In each steering unit of our rover, a 20 mm shaft runs in two 6004 ball bearings. A lock nut on the shaft presses the two inner rings together with about 5 kN, and something must sit between them to pass that force on. That is your part. The shaft turns slowly, by 100° each way.

The gap between the bearings is 29 mm. It is set by a separate spacer between the outer rings, with a bore of 37 mm. If the two lengths differ, the nut loads the balls or the bearings have play. The inner rings are about 27 mm across at their faces, and the seals begin beyond that. The space is closed and dry. Eight a year.

Length matters most here. The sleeve is 29 mm long, and I have it turned to the same length as the outer spacer, matched as a pair, so the nut clamps the rings without loading the balls.

The outside is 25 mm. That stays within the 27 mm ring faces and away from the seals, and it leaves 6 mm to the outer spacer. The bore is 20.1 mm, so the sleeve slides over the shaft and leaves the centring to the bearings.

After 0.3 mm chamfers, the end faces run from 20.7 to 24.4 mm across, an area of 131 mm². Under 5 kN that is 38 MPa. Even if the rings' rounded corners take a third of the area, 6061-T6 aluminium carries it easily, so steel is not needed. The sleeve is turned from bar, and the dry space lets it stay uncoated.

CAD program (FreeCAD, mm):

```python
"""Shaft sleeve."""

import FreeCAD as App
import Part
from FreeCAD import Vector

STEER_BEARING = (20, 42, 12)  # 6004
LOWER_BEARING_Z = 245
UPPER_BEARING_Z = 286
SPACER_L = UPPER_BEARING_Z - LOWER_BEARING_Z - STEER_BEARING[2]
SHAFT_SHOULDER_D = 25


def ring_points(bore, outside, low, high, edge):
    """Half section of a ring with broken edges: its outside, then its inside, both from low to high."""
    return ([(outside / 2 - edge, low), (outside / 2, low + edge), (outside / 2, high - edge), (outside / 2 - edge, high)],
            [(bore / 2 + edge, low), (bore / 2, low + edge), (bore / 2, high - edge), (bore / 2 + edge, high)])


def lathe_section(outside, inside):
    points = [Vector(x, 0, z) for x, z in outside + inside[::-1]]
    return Part.Face(Part.makePolygon(points + points[:1]))


SLEEVE_SECTION = ring_points(STEER_BEARING[0] + 0.1, SHAFT_SHOULDER_D, 0, SPACER_L, 0.3)

sleeve = lathe_section(*SLEEVE_SECTION).revolve(Vector(0, 0, 0), Vector(0, 0, 1), 360)

result = sleeve
Part.show(result)
```
